- Carries current from one busbar to the opposite one in a clamped joint. A pair of plates grips both bars, one above and one below.
- Current: 2000 A per pair, connection rise 70 K.
- Bars: 180 mm wide, 6 mm thick, with unpierced ends. Opposite tips stand 28 mm either side of the joint's middle.
- One of the nine plates serves the 3 mm earth bar instead, facing a flat plate.
- Two insulating collars, 24 mm in diameter, pass through the plate 52 mm either side of the middle, across the run. They locate it.
- Clamp force on the stack is 67 kN, and all of it must go through the bars.
- Before the bars are pushed in, the slot between two plates must stay open by itself, nearly at bar thickness.
- Ten plates lie in one stack, so thickness counts tenfold in its height.
- Quantity: 10,800 a year.

Each plate takes half of 2000 A past two collar holes. At 184 mm wide and 3 mm thick, with 25 mm holes, 3 × (184 − 50) = 402 mm² remains, or 2.5 A/mm². Aluminium would need about 5 mm for the same loss, about 20 mm more over ten plates, so the plate is copper, tinned on its contact faces.

The length of 133 mm laps each bar by 38 mm. A 1.5 mm bevel at 30° on both ends leads the bars in.

Two dimples hold the empty slot open. Each is 2.8 mm high, so a facing pair leaves 5.6 mm. A 6 mm bar lifts them 0.4 mm apart and takes all the clamp force. Against the flat earth plate, one dimple leaves 2.8 mm for the 3 mm bar. The dimples sit between the bar tips, 15 mm clear of each.

At 10,800 a year, one die that pierces, embosses and blanks pays for itself.

CAD program (build123d, mm):

```python
"""Splice plate. Two plates stand dimple on dimple between the bar tips, and keep their empty slot open."""

from math import radians, tan
from build123d import *

CASE_W = 270
BAR_T = 6
SET_BACK = 0.4  # an empty slot closes by this much at most, and a full one puts all the force on its bars
DIMPLE_Y, DIMPLE_L, DIMPLE_W, DIMPLE_R, DIMPLE_H = 78, 20, 6, 2, (BAR_T - SET_BACK) / 2
LEAD_IN = 1.5
LEAD_ANGLE = 30
SPLICE_L, SPLICE_W, SPLICE_T, SPLICE_R, SPLICE_HOLE = 133, 184, 3, 3, 25
BOLTS = [(0, -52), (0, 52)]


def pair(u, v):
    return [(u, -v), (u, v)]


def lead_in(x, z, depth, angle):
    """The wedge that a bevel takes off the upper edge, at x and z, of an end that faces -x."""
    with BuildPart() as wedge:
        with BuildSketch(Plane.XZ):
            Polygon((x, z - depth), (x + 2 * depth / tan(radians(angle)), z + depth), (x, z + depth), align=None)
        extrude(amount=CASE_W, both=True)
    return wedge.part


def make_earth_plate():
    """The lowest splice plate is flat: the dimples of the one above keep the thin earth slot open."""
    wedge = lead_in(-SPLICE_L / 2, SPLICE_T / 2, LEAD_IN, LEAD_ANGLE)
    wedges = [wedge, wedge.mirror(Plane.YZ)]
    with BuildPart() as plate:
        with BuildSketch():
            RectangleRounded(SPLICE_L, SPLICE_W, SPLICE_R)
        extrude(amount=SPLICE_T / 2, both=True)
        add(wedges, mode=Mode.SUBTRACT)
        with Locations(BOLTS):
            Hole(SPLICE_HOLE / 2)
    return plate.part


with BuildPart() as plate:
    add(make_earth_plate())
    for z, mode in ((SPLICE_T / 2, Mode.ADD), (-SPLICE_T / 2, Mode.SUBTRACT)):
        with BuildSketch(Plane.XY.offset(z)), Locations(pair(0, DIMPLE_Y)):
            RectangleRounded(DIMPLE_L + 2 * DIMPLE_H, DIMPLE_W + 2 * DIMPLE_H, DIMPLE_R + DIMPLE_H)
        extrude(amount=DIMPLE_H, taper=45, mode=mode)

result = plate.part
```
